- Two of these panels form a V-shaped chute that catches steel shot falling at a blasted wall and leads it to a drain port. Design one half; 20 are needed a year.
- Datum: x from the chute's centre line, depth from the wall, height from the machine's base.
- The port is 32 mm wide, centred at x = 0 and height 395, in an upright plate whose face is at depth 98.
- The chute's lowest point is at height 376, where the valley meets that plate.
- Shot must run freely, so no line of flow may be flatter than 30°.
- A side plate, x = 150 to 154, stands on the outer edge and is joined to it.
- A 3 mm rubber sheet is glued over the top and takes the wear.
- A strip brush with a 16 mm back is fixed under the front edge, at depth 25 to 41, on two M5 studs that are welded to the panel's underside.
- Flow is about 0.1 kg/s.

Rubber takes the wear, so the panel only has to hold its slope and accept welds: 2 mm mild steel S235, laser-cut.

The top face rises 30° outward and 30° toward the wall. The valley between the halves then falls at exactly 30°, and the open face is steeper, about 39°.

Seen from above, the panel is a rectangle of 153 by 72.5 mm. Tilted both ways it becomes a parallelogram of 177 by 84 mm with a 75.5° corner, so it needs no fold. The same blank turned over makes the other half.

It reaches x = 153, under most of the side plate's thickness, which gives the weld a seat. The rear edge stops 0.5 mm short of the upright plate. The front edge ends at depth 25, level with the front of the brush's back.

CAD program (build123d, mm):

```python
"""Chute panel, the half on the +x side. It is drawn lying flat: its top face is z = 0, and its origin is the chute's lowest point.
In the functions that place it in the machine, y is minus the depth from the wall."""

from functools import cache
from math import radians, tan
from build123d import *

RUBBER = 3
SKIRT_AT = 65
SKIRT_BACK = SKIRT_AT + RUBBER
FRAME_H = 30
BACK_T = 4
BACK = SKIRT_BACK + FRAME_H + BACK_T
BACK_FACE = BACK - BACK_T
SHEET = 2
STRIP = 150
SHIELD_T = 4
SHIELD_GAP = 0.5
SHIELD_OUT, SHIELD_REAR = STRIP + SHIELD_T, SHIELD_GAP - BACK_FACE
CHUTE_Z, CHUTE_HALF, CHUTE_SLOPE = 376, SHIELD_OUT - 1, 30
BRUSH_ROOT = -25


def contour(*corners, mode=Mode.ADD):
    """A polygon in the open sketch; a corner's third number is its radius."""
    add(rounded(corners), mode=mode)


def rounded(corners):
    with BuildSketch() as shape:
        Polygon(*[c[:2] for c in corners], align=None)
        for corner in corners:
            if len(corner) > 2:
                fillet(shape.vertices().sort_by_distance(corner[:2])[0], corner[2])
    return shape.sketch


CHUTE_RISE = tan(radians(CHUTE_SLOPE))


def on_chute(x, y, raised):
    return Vector(x, y, CHUTE_Z + raised + CHUTE_RISE * (x + y + BACK_FACE))


def chute_plane(raised=0):
    """The top face of the chute's right half, which falls toward the middle and toward the back plate."""
    return Plane(on_chute(0, -BACK_FACE, raised), x_dir=(1, 0, CHUTE_RISE), z_dir=(-CHUTE_RISE, -CHUTE_RISE, 1))


def in_chute(*points):
    return [tuple(chute_plane().to_local_coords(on_chute(x, y, 0)))[:2] for x, y in points]


def chute_band(half, rear, front):
    return in_chute((0, rear), (half, rear), (half, front), (0, front))


def chute_sheet(half, rear, thick):
    with BuildPart() as sheet:
        with BuildSketch():
            contour(*chute_band(half, rear, BRUSH_ROOT))
        extrude(amount=-thick)
    return sheet.part


@cache
def make_chute_panel():
    return chute_sheet(CHUTE_HALF, SHIELD_REAR, SHEET)


result = make_chute_panel()
```
